The brush roller of a robot vacuum is a hollow ABS core with blades and bristle strips in its slots. This cap closes the undriven end and links it to the bearing.

Datum: the core's end face on its axis, z outward.

- Core: 24 mm outside, 20 mm bore. Four ridges stand inward at 90 degrees, with flat backs 8 mm from the axis. They are 7.2 mm wide there and 8.0 mm at the bore.
- Four T-slots, 9.2 to 10.6 mm from the axis, are open at the end. The strips in them must not slide out.
- Bearing: a fixed block from z 6.2 to 11.8 with a 3.15 mm bore. A steel pin, 3 x 16 mm, turns in it and must stay fast in the cap.
- 1,250 rpm; 12 N across the pin in a jam.
- Hair and damp dust.
- One per robot, 50,000 a year.

ABS is chosen because the core is ABS, and the two can be cemented together.

A flange 26 mm across and 1.6 mm thick covers the end of the 24 mm core, which shuts all four slots. Behind it a ring of 19.94 mm reaches 5.5 mm into the bore. The core's ridges cut this ring into four pieces, with 0.1 mm of play, so the cap can't turn even before the cement sets.

The pin sits in a blind hole 10.2 mm deep, well over half its length, which leaves 5.8 mm outside. That fills the block. The hole tapers slightly round 3 mm, so it leaves the mould easily and grips the pin at its inner end. A nose of 7.5 mm round the pin stops 0.2 mm short of the block, which leaves little bare pin for hair to wind on.

The outer 5 mm of the hole are wider than the pin, so it is held only from there inward. In a jam, 12 N in the middle of the block, 8 mm from that point, bends the pin with 96 / 2.65 = 36 MPa, which is little for steel.

CAD program (CadQuery, mm):

```python
"""Roller idle cap."""

import math
import cadquery as cq

DRAFT = 1  # on shells
RIB_DRAFT = 0.6  # on ribs, bosses and pockets
ROLLER_X = 4.2
CORE_L = 152.4
CORE_BORE = 20
SLOT_W = 5
SLOT_R = (9.2, 10.6)
BLOCK_X = 86.6

DEPTH = 5.5
SLOPE = math.tan(math.radians(RIB_DRAFT))


def core_keys(grow=0):
    """The backs of the core's slots, by which the core turns the cap."""
    half, back, wall = SLOT_W / 2 + 1.1 + grow, SLOT_R[0] - 1.2 - grow, CORE_BORE / 2 + 0.2
    key = (
        cq.Workplane("XY", origin=(0, 0, -DEPTH))
        .polyline([(-half, back), (half, back), (half + 0.8, wall), (-half - 0.8, wall)])
        .close()
        .offset2D(DEPTH * SLOPE, "intersection")
        .extrude(DEPTH, taper=RIB_DRAFT)
    )
    return [key.rotate((0, 0, 0), (0, 0, 1), 90 * k) for k in range(4)]


def roller_cap():
    """Its flange closes the slots."""
    outer, inner = (CORE_BORE - 0.06) / 2, (CORE_BORE - 3) / 2
    ring = (
        cq.Workplane("XZ")
        .polyline([
            (inner, 0),
            (outer, 0),
            (outer - DEPTH * SLOPE, -DEPTH),
            (inner + DEPTH * SLOPE, -DEPTH),
        ])
        .close()
        .revolve(360, (0, 0), (0, 1))
    )
    for key in core_keys(0.1):
        ring = ring.cut(key)

    flange = cq.Workplane("XY").circle(26 / 2).extrude(1.6, taper=DRAFT)
    boss = cq.Workplane("YX").circle(8.6 / 2).extrude(DEPTH, taper=RIB_DRAFT)
    return flange.union(ring).union(boss)


stub_end = BLOCK_X - ROLLER_X - CORE_L / 2 - 0.2
stub = (
    cq.Workplane("XY", origin=(0, 0, 1))
    .circle(7.5 / 2)
    .extrude(stub_end - 1, taper=RIB_DRAFT)
)

# The hole narrows by its draft, and has the size 3 halfway.
mouth, end = 6.1, -4.2
core = (
    cq.Workplane("YX", origin=(0, 0, mouth))
    .circle((3 + (mouth - end) * SLOPE) / 2)
    .extrude(mouth - end, taper=RIB_DRAFT)
)

result = roller_cap().union(stub).cut(core)
```
